A spraying drone's arm folds by 133.5° about a vertical 6 mm pin, and this is the moving half of the hinge. Take x outward along the arm from the pin and y sideways from the arm's axis; the pin stands at y 33. It runs in two flanged bushes, 8 mm outside with 1 mm flanges, between lugs 48 mm apart. The fixed half ends at x 8, except for a half shell on the side away from the pin, which runs on to x 40 and has its flat face on the axis. A locking sleeve closes over both halves with a 1 in 10 cone, 51.8 mm across at x 26 and 50.4 at x 40. Its M50 x 3 thread lies from x 75 to 87, and a 47 x 2 O-ring at x 61 brakes it. The 42 mm arm tube sits inside from x 46 outward, clocked by a 3 mm dowel at x 56. A 16 mm conduit slides through. The rotor lifts with 200 N at x 440. Yearly need: 4,000.

At 4,000 a year the shape suits die casting in A380, with 0.4 mm left on for machining where the halves meet. Tube socket, thread and cone are turned in one chucking so that they share an axis; then the flat scarf is milled and the bush holes reamed. The tube is glued in, so its socket is 42.3 mm wide and 46 mm deep. The thinnest ring lies under the thread: about 2 mm between its 46.3 mm root and the socket. There the moment is 200 × 0.374 = 75 N m, which gives 25 MPa even without the tube's help. The knuckle is 15 mm across, so 3.5 mm surrounds each bush, and a gusset behind each leads the load into the shell. The passage is 39 mm wide with its mouth rounded to 4 mm, so the conduit doesn't catch as the arm swings.

The part in CadQuery (millimetres):

```python
"""Hinge arm."""

import math
import cadquery as cq

DRAFT = 1.5
GLUED_D = 42.3
DOWEL = (3, 6)
ARM_DOWEL_X = 56
PIN_Y = 33
COLLAR_D = 49
FACE_X = 8
PASSAGE_D, MOUTH_R = 39, 4  # the conduit slides over its rounded mouths
PLATE_Z = 30
KNUCKLE_D, KNUCKLE_Z, BUSH_D = 15, 22.85, 8
GUSSET, GUSSET_X, GUSSET_Z = (9, 6.4), 17, 19.5
CONE_X, CONE_D, SOCKET_X = (26, 40), (51.8, 50.4), (46, 92)
TAKE_UP, HINGE_STOCK = 4, 0.4  # how much further the sleeve can go on the cone, and what is cut off cone and scarf
LOCK_RING_X = 61
LOCK_GROOVE = (47.2, 2.5)
LOCK_THREAD = 50


def slope(depth, angle=DRAFT):
    return depth * math.tan(math.radians(angle))


LOCK_CONE = [(CONE_D[1] / 2, CONE_X[1]), (CONE_D[0] / 2 + TAKE_UP * (CONE_D[0] - CONE_D[1]) / (CONE_X[1] - CONE_X[0]) / 2, CONE_X[0] - TAKE_UP)]
SHELL_R, CONE_END_X = LOCK_CONE[1][0] + HINGE_STOCK, LOCK_CONE[1][1]

ARM_FACE_X, SCARF_END_X = FACE_X + 0.5, CONE_X[1] + 0.3
KNUCKLE_HEEL = PIN_Y - KNUCKLE_D / 2 + 0.3
ARM_FACE = [(ARM_FACE_X + 1.5, -HINGE_STOCK), (ARM_FACE_X, KNUCKLE_HEEL)]

GROOVE_START, GROOVE_END = LOCK_RING_X - LOCK_GROOVE[1] / 2, LOCK_RING_X + LOCK_GROOVE[1] / 2
LOCK_SPIGOT = [
    (LOCK_THREAD / 2, CONE_X[1] + 1),
    (LOCK_THREAD / 2, GROOVE_START),
    (LOCK_GROOVE[0] / 2, GROOVE_START),
    (LOCK_GROOVE[0] / 2, GROOVE_END),
    (LOCK_THREAD / 2, GROOVE_END),
    (LOCK_THREAD / 2, SOCKET_X[1] - 2),
    (LOCK_THREAD / 2 - 2, SOCKET_X[1]),
]
TUBE_SOCKET = [(GLUED_D / 2 + 0.5, SOCKET_X[1]), (GLUED_D / 2, SOCKET_X[1] - 0.5), (GLUED_D / 2, SOCKET_X[0])]

# shell, cone, spigot and socket, as (radius, place along the axis)
body = (
    cq.Workplane("YX")
    .polyline([
        (0, FACE_X), (COLLAR_D / 2, FACE_X), (SHELL_R, FACE_X + 5), (SHELL_R, CONE_END_X),
        *LOCK_CONE[::-1], *LOCK_SPIGOT, *TUBE_SOCKET, (0, SOCKET_X[0]),
    ])
    .close()
    .revolve(360, (0, 0, 0), (0, 1, 0))
)

# only a half shell is left in front of the spigot
other_half = (
    cq.Workplane("XY")
    .polyline([(0, KNUCKLE_HEEL), (0, -30), (SCARF_END_X + slope(30), -30), (SCARF_END_X, -HINGE_STOCK), *ARM_FACE])
    .close()
    .extrude(30, both=True)
)
body = body.cut(other_half)

arm = (
    cq.Workplane("XY", origin=(0, 0, -KNUCKLE_Z))
    .polyline([
        *ARM_FACE, (0, KNUCKLE_HEEL), (4.5, PIN_Y + 5.6),
        (ARM_FACE_X + 7.3, KNUCKLE_HEEL + 2), (ARM_FACE_X + 8, -HINGE_STOCK),
    ])
    .close()
    .extrude(2 * KNUCKLE_Z)
)
knuckle = (
    cq.Workplane("XY", origin=(0, PIN_Y, -KNUCKLE_Z))
    .circle(KNUCKLE_D / 2)
    .extrude(2 * KNUCKLE_Z)
)

# a gusset behind each bush leads the rotor's lift into the shell
gusset_top = ARM_FACE_X + 7.3 + KNUCKLE_HEEL + 1.5  # x + y on the sloping top
gussets = (
    cq.Workplane("ZX")
    .pushPoints([(s * GUSSET_Z, GUSSET_X) for s in (-1, 1)])
    .rect(GUSSET[1], GUSSET[0])
    .extrude(KNUCKLE_HEEL + 2, taper=DRAFT)
    .cut(
        cq.Workplane("XY")
        .polyline([(10, gusset_top - 10), (30, gusset_top - 30), (30, gusset_top - 10)])
        .close()
        .extrude(PLATE_Z, both=True)
    )
)
body = body.union(arm).union(knuckle).union(gussets)

# the passage with its rounded mouth, widening towards the socket
mouth_r, mouth_x = PASSAGE_D / 2 + MOUTH_R, ARM_FACE_X + MOUTH_R
passage = (
    cq.Workplane("YX")
    .moveTo(0, 0)
    .lineTo(mouth_r, 0)
    .lineTo(mouth_r, ARM_FACE_X)
    .threePointArc(
        (mouth_r - MOUTH_R * math.sqrt(0.5), mouth_x - MOUTH_R * math.sqrt(0.5)),
        (PASSAGE_D / 2, mouth_x),
    )
    .lineTo(PASSAGE_D / 2, SCARF_END_X)
    .lineTo(PASSAGE_D / 2 + 0.2, SOCKET_X[0] + 0.4)
    .lineTo(0, SOCKET_X[0] + 0.4)
    .close()
    .revolve(360, (0, 0, 0), (0, 1, 0))
)
body = body.cut(passage)

# The half shells meet on milled faces through the arm's axis, so that their cones make one round.
scarf = (
    cq.Workplane("XY")
    .box(SCARF_END_X, 1, 2 * PLATE_Z + 2, centered=(False, False, True))
    .translate((0, -1, 0))
)
body = body.cut(scarf)

bush_hole = (
    cq.Workplane("XY", origin=(0, PIN_Y, -KNUCKLE_Z - 1))
    .circle(BUSH_D / 2)
    .extrude(2 * KNUCKLE_Z + 2)
)
# Reamed 0.03 under its dowel.
dowel_hole = (
    cq.Workplane("XY", origin=(ARM_DOWEL_X, 0, -LOCK_THREAD / 2 - 1))
    .circle((DOWEL[0] - 0.03) / 2)
    .extrude(7)
)

result = body.cut(bush_hole).cut(dowel_hole)
```
